Two upright frame sheets of an underwater robot carry a cleaning head at their lower edges. When the head is pushed sideways they would lean over together. A cross member must stop that. Datum: x from the centre plane, z up from the hull, in mm.

- Sheets: inner faces at x ±152, each with 5.5 mm holes at z 221 and 335. Screws come from outside.
- Side load: 470 N at z 204. The sheets are held at the top, at z 375.
- A foam block, 240 wide with its underside at z 300, slides in lengthwise above the member after it is fitted.
- Must pass: cables with plugs up to 20 across, at x 0 and x ±76, z 235 to 265; and a 13 mm hose at x 98, z 268, crossing at 45° in plan.
- Submerged in seawater.
- 30 a year.

The sheets lean less the further apart the screws are, but the foam block takes the middle above z 300. So the plate is a U: a beam from z 212 to 296, with an ear at each end up to z 350. The ears stand 4 mm clear of the block at each side, and the beam 4 mm below it.

The side load gives 470 × 171 / 2 = 40 N·m at each end. Over 114 mm between screws that is about 350 N a screw, little for M5.

I laser-cut it from 10 mm 6061-T6, thick enough to tap M5 into its end edges, so no brackets are needed. The edge holes are drilled in a jig, then the plate is anodised.

Three windows, 54 mm high with 10 mm corners, pass cables and hose. The outer two are 78 mm wide, because the hose crosses at a slant. The bars left between them are 14 mm wide.

The model, in CadQuery:

```python
"""Bow brace. The nose block's tail slides between its ears, and the cables of lamps and sonar pass its windows."""

import cadquery as cq

SIDES = (-1, 1)

BLOCK_TAIL_HALF = 120
RIB_T = 10
KEEL_IN = 152
BRACE_ZS = (212, 296, 350)
BRACE_BOLT_ZS = (221, 335)
BRACE_WINDOW_ZS = (226, 280)


def tapped(size, depth, pitch):
    """The room of a blind tapped hole, drilled three pitches deeper, from the origin along +x."""
    r = (size - pitch) / 2
    end = depth + 3 * pitch
    return (
        cq.Workplane("XY")
        .polyline([(0, 0), (0, size / 2), (depth, size / 2), (depth, r), (end, r), (end + 0.6 * r, 0)])
        .close()
        .revolve(360, (0, 0), (1, 0))
    )


low, top, ear = BRACE_ZS
gap = BLOCK_TAIL_HALF + 4
brace = (
    cq.Workplane("XZ")
    .polyline([
        (KEEL_IN, low), (KEEL_IN, ear), (gap, ear), (gap, top),
        (-gap, top), (-gap, ear), (-KEEL_IN, ear), (-KEEL_IN, low),
    ])
    .close()
    .extrude(RIB_T / 2, both=True)
    .edges("|Y")
    .edges(cq.selectors.BoxSelector((-gap - 1, -RIB_T, top - 1), (gap + 1, RIB_T, ear + 1)))
    .fillet(5)
)

window_h = BRACE_WINDOW_ZS[1] - BRACE_WINDOW_ZS[0]
windows = (
    cq.Workplane("XZ", origin=(0, 0, sum(BRACE_WINDOW_ZS) / 2))
    .rect(52, window_h)
    .pushPoints([(s * 79, 0) for s in SIDES])
    .rect(78, window_h)
    .extrude(RIB_T / 2, both=True)
    .edges("|Y")
    .fillet(10)
)
brace = brace.cut(windows)

bolt_hole = tapped(5, 14, 0.8).translate((-KEEL_IN, 0, 0))
for z in BRACE_BOLT_ZS:
    brace = brace.cut(bolt_hole.translate((0, 0, z)))
    brace = brace.cut(bolt_hole.mirror("YZ").translate((0, 0, z)))

result = brace
```
